On the latch side of a switch box door, two keepers give the latches something to pull on, 6,000 a year, indoors and in rain. Each sits on the outer face of the door's steel skirt, which is flat for 11.5 mm forward from its rear edge. The latch ends in a roll 11 mm across and 48 wide that presses toward the wall: its contact line lies 7.4 mm out from the skirt and 2.6 mm behind the skirt's rear edge, and the roll itself comes within 1.9 mm of the skirt. It slides over the keeper's outer edge at each opening, and a pull of 200 N on the door may rest on one keeper.

The latch needs a ledge square to its pull and a flat foot to weld, so the keeper is a plain angle, 48 mm wide like the roll. It is blanked and bent on a multi-slide, quick enough for 6,000 a year, from 1.5 mm DC01, then welded to the door and powder coated with it.

The foot passes under the roll, where there is 1.9 mm; at 1.5 mm thick it leaves 0.4. It overlaps the skirt by 10.9 mm and ends 0.6 mm before the flat does, so it lies down fully for welding.

The ledge stands 9.7 mm out from the skirt, 2.3 mm past the roll's contact line. That keeps the roll from slipping off and still lets a hand swing it over.

The pull bends the foot where the ledge begins. 200 N acts 6.65 mm from the middle of the sheet, and 48 x 1.5²/6 = 18 mm³ resists it: 74 MPa, about half of what DC01 can be counted on for.

CAD program (build123d, mm):

```python
"""Keeper."""

from build123d import *

SHEET = 1.5
LATCH_W = 48


def outline(points, r=0):
    """A polygon with rounded corners, run counterclockwise."""
    points = [Vector(p) for p in points]
    if sum(a.cross(b).Z for a, b in zip(points, points[1:] + points[:1])) < 0:
        points.reverse()
    face = Face(Wire.make_polygon(points))
    return face.fillet_2d(r, face.vertices()) if r else face


def rect(x0, x1, y0, y1, r=0):
    return outline([(x0, y0), (x1, y0), (x1, y1), (x0, y1)], r)


def pad(face, z0, z1, draft=0, mode=Mode.ADD):
    """Extrudes a face from z0 to z1, narrowing by the draft."""
    face = face.moved(Pos(0, 0, z0))
    return extrude(face if z1 > z0 else -face, abs(z1 - z0), taper=draft, mode=mode)


def flange(start, end, t, *run):
    """Carries a sheet on from an edge (the sheet lies to its left) by lengths and (angle, inside radius) bends."""
    start, end = Vector(start), Vector(end)
    plane = Plane((start + end) / 2 + (0, 0, t / 2), end - start, (end - start).cross(Vector(0, 0, 1)))
    for step in run:
        section = Face.make_rect((end - start).length, t, plane)
        if isinstance(step, tuple):
            angle, side = abs(step[0]), 1 if step[0] > 0 else -1
            axis = Axis(plane.origin + plane.y_dir * side * (step[1] + t / 2), plane.x_dir * -side)
            revolve(section, axis, angle)
            spin = Axis((0, 0, 0), axis.direction)
            plane = Plane(axis.position + (plane.origin - axis.position).rotate(spin, angle), plane.x_dir, plane.z_dir.rotate(spin, angle))
        else:
            extrude(section, step, plane.z_dir)
            plane = plane.offset(step)


with BuildPart() as p:  # the ledge's face is x = 0
    pad(rect(-13.5, -1, -LATCH_W / 2, LATCH_W / 2), 0, SHEET)
    flange((-1, -LATCH_W / 2), (-1, LATCH_W / 2), SHEET, (90, 1), 7.2)

result = p.part
```
